This is the single start button on top of a robot vacuum cleaner. Heights are in mm above the floor.

- It stands in a round hole, 20.5 across, through a deck and a panel that together reach from 66.5 to 72. Its top is flush at 72.
- Below it, on the hole's axis, is a small switch whose plunger is 3.5 across and ends at 64.0. The plunger moves 0.25 and returns by itself.
- The switch's board has its upper face at 59.7. It also carries a green and a red lamp, whose light must show in the button.
- The button must not fall out when the cleaner is turned over, and must never hold the switch down.
- It goes in from below, before the board. 50,000 a year.

The lamps have to show through the button itself, so I mould it in light polycarbonate with a top only 1.8 thick. How evenly it glows is to be tested.

It is a cap, 20 across at its foot, with 0.25 of play in the hole. A central stem, 3 across at its end, reaches down to the plunger at 64.0. The switch's own spring returns the button, so it needs no spring of its own.

A flange 23.2 across is wider than the hole and traps the button under the deck. Its top is at 66.2, 0.3 below the deck. With the cleaner upright the button therefore rests on the plunger, and the deck cannot push it down.

The wall narrows slightly upward for the mould, and the top edge has a radius of 0.8 for the finger. The gate is on the flange, out of sight.

CAD program (FreeCAD, mm):

```python
"""Button."""

import FreeCAD as App
import Part
from FreeCAD import Vector

TOP_WALL = 2.5
HEIGHT = 72
DECK_TOP = 69
DECK = DECK_TOP - TOP_WALL
BOARD_T = 1.2  # small boards
BUTTON_D = 20
BUTTON_BOARD_Z = 58.5
BUTTON_FLANGE_Z = DECK - 0.3  # clear of the deck, so that it never holds the switch down

stem_foot = BUTTON_BOARD_Z + BOARD_T + 4.3
r, flange = BUTTON_D / 2, BUTTON_FLANGE_Z
ceiling = HEIGHT - 1.8
rim = flange - 1.2

cap = Part.makeCone(r, r - 0.1, HEIGHT - flange, Vector(0, 0, flange))
cap = cap.makeFillet(0.8, [e for e in cap.Edges if e.CenterOfMass.z > HEIGHT - 0.01])
button = cap.fuse(Part.makeCylinder(r + 1.6, flange - rim, Vector(0, 0, rim)))
button = button.cut(Part.makeCone(r - 1.6, r - 1.7, ceiling - rim, Vector(0, 0, rim)))
stem = Part.makeCone(1.5, 1.6, ceiling - stem_foot, Vector(0, 0, stem_foot))
button = button.fuse(stem).removeSplitter()

result = button
Part.show(result)
```
